This scaly shell hides the upper leg mechanism on the right side of a walking toy dinosaur.

Datum: the fixing screw's axis, in the plane of the leg frame's inner face; x to the tail, y up, z outward (left-handed axes).

- It rides on the frame, which swings about 30°. The body's flank lies 0.7 mm inside the datum plane. The drag link that works the lower leg crosses under the cover's rear rim, 0.4 mm inside that plane.
- The screw, 2.3 x 8 mm with a 4.4 mm head, enters a 4.6 mm boss that ends at z = 11.7.
- Frame walls, 1.7 mm thick, also end at z = 11.7. They surround the screw from x = -16 to 18 and y = -17 to 18, and run round a hip ring of 13.5 mm radius at (-4.2, -19.3). In front of x = -14 and below y = -16 the ring's wall ends lower, at z = 10.1.
- From the ring an arm, 2.5 mm thick and 16 narrowing to 13 mm wide, leaves toward the knee at (28, -48), with a walled ridge on it.
- The knee's own cover begins on the line (-3.5, -49) to (21.5, -37.4).
- Children grip it. 100,000 a year.

A single screw in the middle of a large shell would bend its boss each time a child squeezed the thigh. So two crossed ribs, 1 mm thick at their edges, come down to z = 11.7 and land on the frame's walls. The screw draws the ribs onto them, and the grip goes into the frame.

The screw's head sits in a deep well on a 1.6 mm floor, which leaves 6.4 mm of thread in the frame.

One screw alone would also let the cover turn. A notch in its lower edge fits the frame's arm. In front of the arm and behind it, it has about 0.1 mm of clearance, which stops the lower edge from swinging toward the tail or the head. Another small notch cuts the lower rear corner, and ends just short of the arm's rear edge. If it ran a little over 1 mm past that edge, it would take the first notch's rear side with it: toward the head the lower edge could swing over 1 mm at the arm, about 1.6°, before it was stopped.

The shell is about 56 x 74 mm and 27 mm deep, in 1.8 mm ABS, with scales cut into the tool. Its rim lies in the datum plane, 0.7 mm clear of the flank and 0.4 mm clear of the drag link, and stops about 1.5 mm short of the knee's cover. Skin and well release outward, ribs and notches inward.

CAD program (build123d, mm):

```python
"""Right thigh cover, drawn as the left one and mirrored. The screw's axis stands at X = 65, Y = 110; the datum plane is Z = -32.3, and outward is -Z."""

import cmath
import math
from bisect import bisect
from functools import cache
from itertools import accumulate
from build123d import *

WALL = 1.8
DRAFT, RIB_DRAFT, SKIN_DRAFT = 1, 0.7, 2.5
SHUT_OFF = 3  # the lean of an opening's edges, where the halves of the mould shut on each other
RIB_FILLET = 0.5
SCREW_HOLE = 2.5
WELL = 5.2
CRANK, THROW, CRANK_POSE = 56 + 92j, 5, -15
KNEE = 93 + 62j
THIGH_SCREW = 65 + 110j
HIP = CRANK + cmath.rect(THROW, math.radians(CRANK_POSE))
FRAME_AT = 32.3
FRAME_THICK = 2.5
ECCENTRIC = 20.4
FRAME_RIM = (1.7, 9.2)
THIGH_NICK = [(81, 70), (89, 73.6), (83, 79.4), (79, 77)]  # the notch in the cover's lower rear corner; it ends short of the arm's rear edge, where the cover bears
THIGH_BOSS = FRAME_AT + FRAME_THICK + FRAME_RIM[1]
THIGH_ROWS = [(45, 136, 93, 136, 24, 2.4, 2.4, 0.48), (42, 116, 96, 116, 26.5, 2.5, 2.4, 0.46), (41, 100, 97, 101, 27, 2.6, 2.4, 0.45), (45, 85, 95, 90, 25.5, 2.6, 2.4, 0.46), (52, 72, 91, 81.5, 23, 2.7, 2.6, 0.48), (60, 62, 87, 74.5, 19.5, 2.9, 2.8, 0.5)]


def xy(p):
    return (p.real, p.imag) if isinstance(p, complex) else tuple(p[:2])


def at(p, z=0, turn=0):
    """The place at plan point p and height z, turned about Z."""
    return Pos(*xy(p), z) * Rot(0, 0, turn)


def slope(height, draft):
    return abs(height) * math.tan(math.radians(draft))


def post(p, z0, z1, d, draft=RIB_DRAFT):
    """A boss, pin or hole along Z: d across at z1, and wider toward z0 by the draft."""
    plane = Plane((*xy(p), z0), x_dir=(1, 0, 0), z_dir=(0, 0, z1 - z0))
    return Solid.make_cone(d / 2 + slope(z1 - z0, draft), d / 2, abs(z1 - z0), plane) if draft else Solid.make_cylinder(d / 2, abs(z1 - z0), plane)


def ring(corners, z, grow):
    """A closed outline at height z, grown outward. Corners are (x, y) for a sharp outline, or circles (x, y, radius) that it is wrapped round."""
    if sum(a[0] * b[1] - a[1] * b[0] for a, b in zip(corners, [*corners[1:], corners[0]])) < -1e-6:
        corners = corners[::-1]
    centres, count = [complex(*c[:2]) for c in corners], len(corners)
    ways = [centres[(k + 1) % count] - centres[k] for k in range(count)]
    point = lambda p: Vector(*xy(p), z)
    if len(corners[0]) == 2:
        out = [-1j * w / abs(w) for w in ways]
        return Wire.make_polygon([point(c + grow * (out[k] + out[k - 1]) / (1 + (out[k] / out[k - 1]).real)) for k, c in enumerate(centres)])
    radii = [c[2] + grow for c in corners]
    out = [w / abs(w) * cmath.rect(1, -math.acos((radii[k] - radii[(k + 1) % count]) / abs(w))) for k, w in enumerate(ways)]
    edges = []
    for k, (c, r) in enumerate(zip(centres, radii)):
        middle = out[k - 1] * cmath.rect(1, cmath.phase(out[k] / out[k - 1]) % math.tau / 2)
        edges.append(Edge.make_three_point_arc(*(point(c + r * n) for n in (out[k - 1], middle, out[k]))))
        edges.append(Edge.make_line(point(c + r * out[k]), point(centres[(k + 1) % count] + radii[(k + 1) % count] * out[k])))
    return Wire(edges)


def tiers(corners, *levels):
    """A solid through one outline at several levels (z, grown by)."""
    return Solid.make_loft([ring(corners, z, grow) for z, grow in levels], ruled=True)


def slab(corners, z0, z1, draft=DRAFT, grow=0):
    """An outline at z0, extruded to z1 and narrowing that way by the draft."""
    if not draft:
        return Solid.extrude(Face(ring(corners, z0, grow)), (0, 0, z1 - z0))
    return tiers(corners, (z0, grow), (z1, grow - slope(z1 - z0, draft)))


def root_edges(room, above):
    """Where ribs, bosses and end walls meet the curved side of a shell's room, as far as they lie over the height above."""
    return ShapeList(edge for edge in room.faces().sort_by(SortBy.AREA)[-1].edges() if (edge @ 0.5).Z > above)


def box(x0, x1, y0, y1):
    return [(x0, y0), (x1, y0), (x1, y1), (x0, y1)]


def blend(v, a, b):
    """Rises smoothly from 0 at a to 1 at b."""
    t = min(max((v - a) / (b - a), 0), 1)
    return t * t * (3 - 2 * t)


def scales(s, t, pitch):
    """Pebbled scales in staggered rows, -1 between them to 0 on top."""
    u, v = s / pitch, t / pitch
    near = sorted(math.hypot(u - i - 0.2 * math.sin(i * 12.9 + j * 7.3), v - j - i % 2 / 2 - 0.25 * math.sin(i * 4.7 + j * 11.1)) for i in range(round(u) - 1, round(u) + 2) for j in range(round(v) - 2, round(v) + 2))
    return blend(near[1] - near[0], 0, 0.45) - 1


def course(rows):
    """A smooth run through the rows: the row at any distance, and the whole length."""
    rows = [(*r, r[4])[:9] for r in rows]
    steps = [(math.dist(a[:2], b[:2]) + math.dist(a[2:4], b[2:4])) / 2 for a, b in zip(rows, rows[1:])]
    marks = [0, *accumulate(steps)]
    rates = [[(v - u) / h for u, v in zip(a, b)] for a, b, h in zip(rows, rows[1:], steps)]
    slopes = [rates[0], *([(p + q) / 2 if p and q else 0 for p, q in zip(a, b)] for a, b in zip(rates, rates[1:])), rates[-1]]

    def row(s):
        k = min(max(bisect(marks, s) - 1, 0), len(steps) - 1)
        t, h = (s - marks[k]) / steps[k], steps[k]
        return [(1 + 2 * t) * (1 - t) ** 2 * a + t * (1 - t) ** 2 * h * p + t * t * (3 - 2 * t) * b + t * t * (t - 1) * h * q for a, b, p, q in zip(rows[k], rows[k + 1], slopes[k], slopes[k + 1])]

    return row, marks[-1]


def swelling(p, swells):
    """How far the swells lift the skin at the plan point p."""
    total = 0
    for x0, y0, x1, y1, width, height in swells:
        a, d = complex(x0, y0), complex(x1 - x0, y1 - y0)
        total += height * math.exp(-(abs(p - a - d * min(max(((p - a) / d).real, 0), 1)) / width) ** 2)
    return total


def arch(a, b, high, fullness, peak, count, lift, past):
    """One section from a to b as (plan point, height), evenly spaced and leaning in from both ends by the draft."""
    width, lean, fine = abs(b - a), math.tan(math.radians(SKIN_DRAFT)), []
    for k in range(81):
        turn, side = math.pi * (k / 80 - 0.8 * math.sin(k * math.pi / 20) / (4 * math.pi)), k > 40
        rise, half = abs(math.sin(turn)) ** (2 / fullness[side]) * (0 < k < 80), width * (1 - peak if side else peak)
        fine.append(complex(width * peak + (1 if side else -1) * (half - min(lean * high, half / 2) * rise) * abs(math.cos(turn)) ** (2 / fullness[side]), high * rise))
    run = [0, *accumulate(abs(q - p) for p, q in zip(fine, fine[1:]))]
    spots = [(min(bisect(run, t := run[-1] * k / count), 80) - 1, t) for k in range(count + 1)]
    even = [fine[i] + (fine[i + 1] - fine[i]) * (t - run[i]) / (run[i + 1] - run[i]) for i, t in spots]
    outward = [-1, *(1j * (q - p) / abs(q - p) for p, q in zip(even, even[2:])), 1]
    points = [p + n * lift(a + (b - a) * p.real / width, t if past else min(t, run[-1] - t)) for p, n, (_, t) in zip(even, outward, spots)]
    for k in range(1, count // 2):
        for i, way in ((k, 1), (count - k, -1)):
            least = points[i - way].real * way + lean / 2 * abs(points[i].imag - points[i - way].imag)
            points[i] = complex(way * max(points[i].real * way, least), points[i].imag)
    points[0], points[-1] = points[0] - past * (1j + lean), points[-1] - past * (1j - lean)
    return [(a + (b - a) * p.real / width, p.imag) for p in points]


def sculpt(rows, wall=0, ends=(0, 0), swells=(), grain=None, warp=None, side=1, past=1, step=3, count=24, lean=DRAFT):
    """A smooth solid through the rows. side: 1 what lies above the parting, -1 below, 0 both; a room reaches past it.
    ends: the depth of the dome at each end, 0 for a flat wall, None for an open end. wall: the room inside (negative: a clearance round it).
    grain(s, t, p): fine relief. warp(p): the height of a curved parting. lean: the draft of flat and open ends."""
    row, length = course(rows)
    first, last = (-1 * bool(wall) if depth is None else wall for depth in ends)
    deep = [depth - wall if depth else 0 for depth in ends]
    tips = [[d * (1 - math.cos(0.14 + k * 1.43 / n)) for k in range(n)] if (n := d and max(6, round(1.4 * d / step))) else [] for d in deep]
    start, stop = first + deep[0], length - last - deep[1]
    spans = max(round((stop - start) / step), 2)
    places = [*(first + v for v in tips[0]), *(start + (stop - start) * k / spans for k in range(spans + 1)), *(length - last - v for v in tips[1][::-1])]
    places = sorted([*places, *(end + way * (stop - start) / spans / 3 for end, way, d in ((start, 1, deep[0]), (stop, -1, deep[1])) if not d)])
    wires, height = [], warp or (lambda p: 0)
    for s in places:
        r, ahead = row(s), row(s + 0.5)
        a, b, da, db = complex(*r[:2]), complex(*r[2:4]), complex(*ahead[:2]) - complex(*r[:2]), complex(*ahead[2:4]) - complex(*r[2:4])
        across, top = (b - a) / abs(b - a), a + (b - a) * r[7]
        slant = math.hypot(1, abs(height(top + 1) - height(top) + 1j * (height(top + 1j) - height(top))) + abs(ahead[4] - r[4]))
        a, b = (p + way * across * wall * min(abs(d) / max(abs((d / across).imag), 1e-6), 1.6) for p, d, way in ((a, da, 1), (b, db, -1)))
        f = min(math.sqrt(1 - max(1 - v / d, 0) ** 2) if d else 1 for v, d in ((s - first, deep[0]), (length - last - s, deep[1])))
        peak, a, b = abs(top - a) / abs(b - a), top + (a - top) * f, top + (b - top) * f
        lift = lambda p, t: f * f * (min(v := swelling(p, swells), 0.55 * v if wall > 0 else v) + (grain(s, t, p) * blend(s, 0.5, 3) * blend(length - s, 0.5, 3) if grain else 0))
        tilt = 1j * across * math.copysign(slope(1, lean), ((da + db) / across).imag) * ((not ends[0]) * (1 - blend(s - first, 0, 6)) - (not ends[1]) * (1 - blend(length - last - s, 0, 6))) * abs(side)
        edges = []
        for way in [side] if side else [1, -1]:
            high = (r[4 if way > 0 else 8] - wall * slant) * f
            points = [Vector(*xy(p + tilt * (z + way * height(p))), way * z + height(p)) for p, z in arch(a, b, high, r[5:7], peak, count, lift, past * abs(side))][::way]
            edges.append(Edge.make_bspline(points, [0] * 4 + list(range(1, count - 2)) + [count - 2] * 4, 3))
        wires.append(Wire(edges + [Edge.make_line(points[-1], points[0])] * abs(side)))
    solid = Solid.make_loft(wires)
    return solid if warp or not side else solid - slab(box(-250, 250, -100, 250), -bool(wall) * (past - 1), -20, 0)


def frame_arm(z0, z1, grow=0):
    return slab([(*xy(HIP), 8), (*xy(KNEE), 6.4)], z0, z1, 0, grow)


def from_knee(distance):
    return xy(KNEE + (HIP - KNEE) * distance / abs(HIP - KNEE))


def frame_rim():
    """The outline of the wall that runs round the eccentric and on toward the knee."""
    return [(*xy(HIP), ECCENTRIC / 2 + 3.3), (*from_knee(10.4), 2.4)]


def cover_notch():
    """Where the frame passes from the thigh cover to the knee cover; it keeps both from turning."""
    top = FRAME_AT + FRAME_THICK
    return (frame_arm(FRAME_AT - 1, top, 0.1) + slab(frame_rim(), top + FRAME_RIM[1] + 0.3, top - 1, -SHUT_OFF, 0.17)) & slab(box(73, 95, 62, 80), 50, 30, -SHUT_OFF, -0.3)


def thigh_notches():
    return [cover_notch(), slab(THIGH_NICK, THIGH_BOSS + 1.5, FRAME_AT - 1, -SHUT_OFF)]


@cache
def make_left_thigh():
    rim = Pos(0, 0, FRAME_AT)
    with BuildPart() as room:
        add(rim * sculpt(THIGH_ROWS, WALL, ends=(21, 0), past=2, count=26))
        add(post(THIGH_SCREW, 62, THIGH_BOSS, WELL + 3.2), mode=Mode.SUBTRACT)
        add([at(THIGH_SCREW, 0, turn) * slab(box(-36, 36, -0.5, 0.5), THIGH_BOSS, 62, -RIB_DRAFT) for turn in (0, 90)], mode=Mode.SUBTRACT)  # the screw draws these ribs onto the frame's walls
        fillet(root_edges(room.part, THIGH_BOSS - 0.5), RIB_FILLET)
    with BuildPart() as cover:
        add(rim * sculpt(THIGH_ROWS, ends=(21, 0), grain=lambda s, t, p: 0.6 * scales(s, t, 5.6), step=1.25, count=62))
        add(room.part, mode=Mode.SUBTRACT)
        add([post(THIGH_SCREW, 62, THIGH_BOSS + 1.6, WELL + 0.6), post(THIGH_SCREW, 40, 55, SCREW_HOLE, 0), *thigh_notches()], mode=Mode.SUBTRACT)
    return cover.part


piece = make_left_thigh()
about = Plane.XY

with BuildPart() as other:
    add(piece)
    mirror(about=about, mode=Mode.REPLACE)

result = other.part
```
